- Carries a feed roller's motor and presses the roller on a tree stem. From hanging straight down it swings 21° in and 27° out.
- Datum: pivot axis and the arm's front face.
- Pivot: 45 mm pin in two bushes, 50 mm outside; 152 mm between the seats of their flanges.
- Motor: axis 305 mm below; seats on the front face. Its 130 mm spigot stands 76 mm back through the arm, with hoses leaving sideways; the heads of two valves on its back reach 86 mm. Six M16 on a 170 mm circle, one 9° below outward. Torque 2.8 kNm.
- Motor cover: 4 mm steel plate, seated 88 mm back on three M10: 35 mm outward and 115 mm below the pivot, 100 mm inward and 205 mm below, 22 mm inward and 457 mm below. It leaves the outer part open for the hoses.
- Cylinder: 25 mm pin, 182 mm outward, 208 mm below; eye 32 mm wide, its middle 42 mm back. Push 87 kN.
- Two 10 mm levers, welded round the hub 96 and 132 mm back, take 160 kN at 110 mm radius.
- The frame's waist stands 235 mm inward of the pivot.
- Branches strike from behind and outside. 150 a year.

The motor's back and hoses need a guard, and the arm needs depth to be stiff. One open dish gives the depth, and guards them from the sides. It reaches 85 mm back, past the motor's 76 but 1 mm short of its valves, with walls of about 19 to 23 mm and a 14 mm floor. Against branches from behind it needs the cover, which sits on three bosses 88 mm back and clears the valves by 2 mm. At 4 mm the cover is too thin for that: it spans some 250 mm between its bolts and is about 200 mm wide, so 1.4 kN on its middle bends it by 1400 x 250³ / (48 x 210 000 x 200 x 4³ / 12) = 2 mm, onto the valves. It must be 8 mm thick, with M10x20 bolts, and then takes eight times as much, 11 kN. The hoses come out beside it, and need a spiral guard of their own against branches from behind. Hub, clevis and bosses grow out of the dish, which favours a steel casting over many welded pieces. The walls have 1.5° of draft outside and 2° inside; the clevis slot needs a core.

Outside, the dish is round, 174 mm from the motor's axis. Swung fully in, that axis is only 126 mm from the waist, so the inner side is flat at 116 mm and clears by nearly 10 mm.

The clevis slot is 36 mm wide. After spot-facing its cheeks are 19 and 23 mm thick, and half the push presses on the thinner with 43.5 kN / (25 x 19 mm) = 92 MPa.

The hub is 98 mm across at the front. From 96 mm back it is machined to 86 mm, which leaves a shoulder for the first lever.

The part in FreeCAD (millimetres):

```python
"""Left arm. It hangs from its pivot, the z axis, along -y; z runs back from the front face.

Sizes are given for a right arm, with outward as +x, and mirrored: on this arm outward is -x.
"""

import math
import FreeCAD as App
import Part
from FreeCAD import Vector

CLEAR = {3: 3.4, 4: 4.5, 6: 6.6, 8: 9, 10: 11, 12: 13.5, 16: 17.5}
TAPPED = {3: (2.5, 10, 7.5), 4: (3.3, 14, 11), 6: (5, 18, 14), 8: (6.8, 24, 19), 10: (8.5, 24, 18), 12: (10.2, 24, 17)}  # drill, its depth, thread's depth
DRILL_ANGLE = 140
DRAFT, ROOT_R = 1.5, 2.5
BUSH_D = 50
ARM_Y = -15
ARM_L = 305
ARM_CLOSED = -21
ARM_R, ARM_FLAT, ARM_RIM, ARM_DEPTH, ARM_FLOOR, ARM_PAD = 174, 116, 21, 85, 17, 3
ARM_HUB_R, ARM_HUB_L, ARM_NECK_R = 49, 152, 53
ARM_EYE = (182, -208)
ARM_CYLINDER_Y = -57
ARM_FORK = 36
CLEVIS_SEAT_D, CLEVIS_SEAT = 50, 2  # spot faces for the pin's head and circlip
ARM_COVER_BOLTS, ARM_COVER_Z, ARM_LIFT_AT = [(35, -115), (-100, -205), (-22, -457)], 88, (78, -88)
TIE_Z = 96
TIE_SEAT_D = 86
MOTOR_SPIGOT = 130
MOTOR_BOLTS = 170
MOTOR_TURN = -30 - ARM_CLOSED
ARM_RAM_PIN = 25
EYE = "about this point"
Z = Vector(0, 0, 1)


def polar(radius, angle, centre=(0, 0)):
    return centre[0] + radius * math.cos(math.radians(angle)), centre[1] + radius * math.sin(math.radians(angle))


def ring_of(count, circle, first=0, centre=(0, 0)):
    return [polar(circle / 2, first + 360 * k / count, centre) for k in range(count)]


def outline(corners, z, inset=0):
    """A wire through corners, anticlockwise: (u, v) is sharp, (u, v, r) is rounded, (u, v, r, EYE) runs round that point."""
    points = [Vector(c[0], c[1], z) for c in corners]
    eyes = [c[2] if len(c) > 3 else 0 for c in corners]
    sides = []
    for a, b, ra, rb in zip(points, points[1:] + points[:1], eyes, eyes[1:] + eyes[:1]):
        lean = math.degrees(math.asin((ra - rb) / (b - a).Length))
        way = App.Rotation(Z, lean).multVec(b - a)
        way.normalize()
        out = way.cross(Z)
        sides.append([a + out * (ra - inset), b + out * (rb - inset), way])
    for k, c in enumerate(corners):
        if len(c) < 4:
            before, after = sides[k - 1], sides[k]
            turn = math.atan2(before[2].cross(after[2]).z, before[2].dot(after[2]))
            back = c[2] * math.tan(abs(turn) / 2) if len(c) == 3 else inset * math.tan(turn / 2)
            before[1] = before[1] - before[2] * back
            after[0] = after[0] + after[2] * back
    edges = []
    for (start, end, way), following in zip(sides, sides[1:] + sides[:1]):
        edges.append(Part.LineSegment(start, end).toShape())
        chord = following[0] - end
        if chord.Length > 1e-6:
            lean = way + chord * (1 / chord.Length)
            middle = end + lean * (chord.Length / lean.dot(lean))
            edges.append(Part.Arc(end, middle, following[0]).toShape())
    return Part.Wire(edges)


ROLLER_AT = (0, -ARM_L)


def tapped(at, z, d):
    """What a drill takes out under a place, with its point; a thread is plain, at its major diameter."""
    drill, depth, threaded = TAPPED[d]
    point = drill / 2 * math.tan(math.radians(90 - DRILL_ANGLE / 2))
    thread = Part.makeCylinder(d / 2, threaded, Vector(*at, z - threaded))
    bore = Part.makeCylinder(drill / 2, depth, Vector(*at, z - depth))
    tip = Part.makeCone(0, drill / 2, point, Vector(*at, z - depth - point))
    return thread.fuse(bore).fuse(tip)


def drafted(corners, parting, end, draft=DRAFT):
    """A cast form of this outline, which draws from the parting."""
    inset = abs(end - parting) * math.tan(math.radians(draft))
    return Part.makeLoft([outline(corners, parting), outline(corners, end, inset)], True, True)


def boss(at, radius, parting, end):
    """A round cast form, which draws from the parting."""
    height = abs(end - parting)
    tip = radius - height * math.tan(math.radians(DRAFT))
    if end > parting:
        return Part.makeCone(radius, tip, height, Vector(*at, parting))
    return Part.makeCone(tip, radius, height, Vector(*at, end))


def on_circle(edge, at, radius, z):
    return all(abs(p.z - z) < 0.01 and abs(math.hypot(p.x - at[0], p.y - at[1]) - radius) < 0.01 for p in edge.discretize(5))


def roots(part):
    """The long hollow edges of a casting, where its hub and pads meet its walls."""
    hub_top = ARM_HUB_R - (ARM_DEPTH - ARM_PAD) * math.tan(math.radians(DRAFT))
    circles = [((0, 0), ARM_HUB_R, ARM_PAD), (ROLLER_AT, ARM_FLAT - 3, ARM_PAD), ((0, 0), hub_top, ARM_DEPTH)]
    return [e for e in part.Edges if any(on_circle(e, *circle) for circle in circles)]


def arm_outline(inset):
    """Round where it guards the motor, flat where it closes against the waist."""
    reach = math.sqrt(ARM_R**2 - ARM_FLAT**2)
    flat = [(*polar(along, 90 - ARM_CLOSED, polar(ARM_FLAT - inset, 180 - ARM_CLOSED, ROLLER_AT)), radius - inset) for along, radius in ((reach + 20, 80), (-reach - 5 + 0.4 * inset, 50))]
    neck = (0, -100, 55 - inset, EYE) if inset else (0, 0, ARM_NECK_R, EYE)
    waist = (*polar(ARM_R + 4 - inset, 46, ROLLER_AT), 40 + inset)
    return [neck, *flat, (*ROLLER_AT, ARM_R - inset, EYE), waist]


def arm_casting():
    """A dish for the motor, with hub, clevis and bosses."""
    middle = ARM_Y - ARM_CYLINDER_Y
    cheek = [(*ARM_EYE, 30, EYE), *[polar(ARM_R - 14, angle, ROLLER_AT) for angle in (44, 24, 4)]]
    arm = drafted(arm_outline(0), ARM_PAD, ARM_DEPTH)
    arm = arm.makeFillet(8, [e for e in arm.Edges if e.CenterOfMass.z > ARM_DEPTH - 0.1])
    arm = arm.cut(drafted(arm_outline(ARM_RIM), ARM_DEPTH + 1, ARM_FLOOR, 2))
    arm = arm.makeFillet(6, [e for e in arm.Edges if abs(e.CenterOfMass.z - ARM_FLOOR) < 0.1])
    forms = [
        boss((0, 0), ARM_HUB_R, ARM_PAD, 0),
        boss((0, 0), ARM_HUB_R, ARM_PAD, ARM_HUB_L),
        boss(ROLLER_AT, ARM_FLAT - 3, ARM_PAD, 0),
        boss(ARM_LIFT_AT, 20, ARM_PAD, ARM_COVER_Z),
        drafted([(*ARM_COVER_BOLTS[0], 18, EYE), (*polar(22, 60, ARM_COVER_BOLTS[0]), 26, EYE)], ARM_PAD, ARM_DEPTH),
    ]
    for p in ARM_COVER_BOLTS:
        forms.append(boss(p, 17, ARM_PAD, ARM_COVER_Z))
    forms.append(drafted(cheek, ARM_PAD, middle - ARM_FORK / 2))
    forms.append(drafted(cheek, middle + ARM_FORK / 2, ARM_DEPTH))
    for form in forms:
        arm = arm.fuse(form).removeSplitter()
    return arm.makeFillet(ROOT_R, roots(arm))


motor_bolts = ring_of(6, MOTOR_BOLTS, MOTOR_TURN, ROLLER_AT)

arm = arm_casting()
cuts = []
for places, d in (([(0, 0)], BUSH_D), ([ROLLER_AT], MOTOR_SPIGOT + 0.2), (motor_bolts, CLEAR[16]), ([ARM_EYE], ARM_RAM_PIN)):
    for p in places:
        cuts.append(Part.makeCylinder(d / 2, ARM_HUB_L + 20, Vector(*p, -10)))
for p in motor_bolts:
    cuts.append(Part.makeCylinder(13, 10, Vector(*p, ARM_FLOOR - 1)))
for z in (ARM_PAD, ARM_DEPTH - CLEVIS_SEAT):
    cuts.append(Part.makeCylinder(CLEVIS_SEAT_D / 2, CLEVIS_SEAT, Vector(*ARM_EYE, z)))
tie_seat = Part.makeCylinder(ARM_HUB_R, ARM_HUB_L, Vector(0, 0, TIE_Z))
cuts.append(tie_seat.cut(Part.makeCylinder(TIE_SEAT_D / 2, ARM_HUB_L, Vector(0, 0, TIE_Z))))  # seat of the tie levers
cuts.append(tapped(ARM_LIFT_AT, ARM_COVER_Z, 12))  # for a lifting eye
for p in ARM_COVER_BOLTS:
    cuts.append(tapped(p, ARM_COVER_Z, 10))
for tool in cuts:
    arm = arm.cut(tool)

result = arm.removeSplitter().mirror(Vector(0, 0, 0), Vector(1, 0, 0))
Part.show(result)
```
